This rim joins an outdoor stainless tank, 559 × 475 inside with 2.5 mm walls, to its lid through a flat gasket squeezed from 4 to 3 mm, and 600 are needed a year, one per tank. From the tank's middle, the lid's 22 M8 fasteners lie at x 0, ±101, ±202 and ±303 with y ±260, and at x ±303 with y ±52 and ±156, while its turned-down lips leave a space of 634 × 560. Three insulating troughs, 436 long in y, hang through the opening at x 0 and ±175 from M6 studs at y ±229, with ears that reach y ±236.5. Four sling lugs under it at x ±246, outside the walls, lift the whole breaker of about 150 kg.

A frame welded from four strips would have seams across the gasket's face. I cut the whole frame from one 4 mm sheet of 304, so the sealing face is unbroken.

The opening is 559 × 441. At the ends it is flush with the tank's inside. Along the sides it leaves a ledge 17 mm wide, which carries the troughs' studs and ears, and the troughs pass through with 2.5 mm to spare at each end.

Outside it measures 632 × 554, which clears the lid's lips by 1 mm at the ends and 3 mm at the sides. The bolt line at y ±260 lies 20 mm outside the wall, so an M8 nut and its washer fit below. The 22 holes are 9 mm, the normal clearance for M8.

The part in build123d (millimetres):

```python
"""Tank flange."""

from build123d import *

CLEAR = {3: 3.4, 4: 4.5, 5: 5.5, 6: 6.6, 8: 9, 10: 11, 12: 13.5, 20: 21}  # ISO 273 clearance holes
TANK_L = 564
TANK_T = 2.5
FLANGE_L, FLANGE_W, FLANGE_T = 632, 554, 4
BOLT_PITCH, BOLT_COUNT, STUD_PITCH, STUD_COUNT = 101, 7, 104, 4
BOLT_X, BOLT_Y = BOLT_PITCH * (BOLT_COUNT - 1) / 2, STUD_PITCH * (STUD_COUNT + 1) / 2
TROUGH_MOUTH = 441
LID_BOLTS = [(k * BOLT_PITCH - BOLT_X, s * BOLT_Y) for s in (-1, 1) for k in range(BOLT_COUNT)]
LID_STUDS = [(s * BOLT_X, (k + 1) * STUD_PITCH - BOLT_Y) for s in (-1, 1) for k in range(STUD_COUNT)]
mouth = TROUGH_MOUTH
thick = FLANGE_T
hole = CLEAR[8]

with BuildPart() as frame:
    with BuildSketch():
        RectangleRounded(FLANGE_L, FLANGE_W, 5)
        RectangleRounded(TANK_L - 2 * TANK_T, mouth, 3, mode=Mode.SUBTRACT)
    extrude(amount=thick)
    with Locations(*LID_BOLTS, *LID_STUDS):
        Hole(hole / 2)

result = frame.part
```
